Four legs of a 23 g toy beetle end in a foot that has to grip smooth indoor floors. Each foot lands about twenty times a second, and if the leg jams in mid-push it is pushed sideways with 0.8 N.

The leg ends in a square shoulder, 2.0 mm across. Measured down from that shoulder along the leg's end, a hard plastic tang is 1.2 mm square at 0.4 mm, swells to a 1.36 mm barb at 1.4 mm, and ends 0.96 mm square at 2.1 mm. The sole should come about 3 mm below the shoulder to keep the toy level. In use this axis leans 20° from upright, in a direction 27° off square to the tang's sides, so the foot meets the floor on a corner of its sole.

Feet are fitted by hand and must stay on without glue. We'll need 1.2 million a year.

Grip and a hold without glue both call for something soft, so the foot is a small TPE cap, injection moulded and pushed over the tang.

Its socket is 1.0 mm square near the mouth and 0.9 mm at the bottom. That squeezes the tang's neck by 0.1 mm a side and the barb by 0.2 mm, so the barb bites into the wall. The mouth flares to 1.6 mm to start it by hand. Whether it holds against 0.8 N is to be tested.

The foot is 3.0 mm tall, with 0.9 mm of rubber under the socket. Outside it tapers from 2.2 mm square at the mouth to 1.8 mm at the sole, which also lets it leave the mould. The lower and upright edges are rounded by 0.3 mm, because the leaning foot lands on a corner where they meet.

CAD program (build123d, mm):

```python
"""Foot. The origin is the middle of the sole and z points up to the mouth; the leg's shoulder lies at z = 3.1."""

import functools
from build123d import *

FOOT_HEIGHT, FOOT_TAPER = 3.0, 0.2
FOOT = {"swept": (2.2, 2.2), "middle": (2.2, 3.0)}
SOCKET = [(FOOT_HEIGHT, 0.3), (2.7, 0.6), (0.9, 0.65)]  # 0.1 a side tighter, 0.2 at the barb


def plate(x, y, length, width):
    """The corners of a rectangle about x, y."""
    return [(x + i * length / 2, y + j * width / 2) for i, j in ((1, -1), (1, 1), (-1, 1), (-1, -1))]


def section(points, z=None):
    return Face(Wire.make_polygon([p if z is None else (*p, z) for p in points]))


def foot_section(kind, height, less):
    length, width = FOOT[kind]
    corners = plate(0, 0, length - 2 * less, width - 2 * less)
    return [(x, y, height) for x, y in corners[2:0:-1] + corners[:1] + corners[3:]]


@functools.cache
def foot_body(kind):
    with BuildPart(mode=Mode.PRIVATE) as body:
        loft([section(foot_section(kind, 0, FOOT_TAPER)), section(foot_section(kind, FOOT_HEIGHT, 0))], ruled=True)
        fillet(body.edges().filter_by(lambda edge: edge.center().Z < FOOT_HEIGHT - 0.1), 0.3)
    return body.part


kind = "swept"

with BuildPart() as cap:
    add(foot_body(kind))
    loft([section(foot_section(kind, *row)) for row in SOCKET], ruled=True, mode=Mode.SUBTRACT)

result = cap.part
```
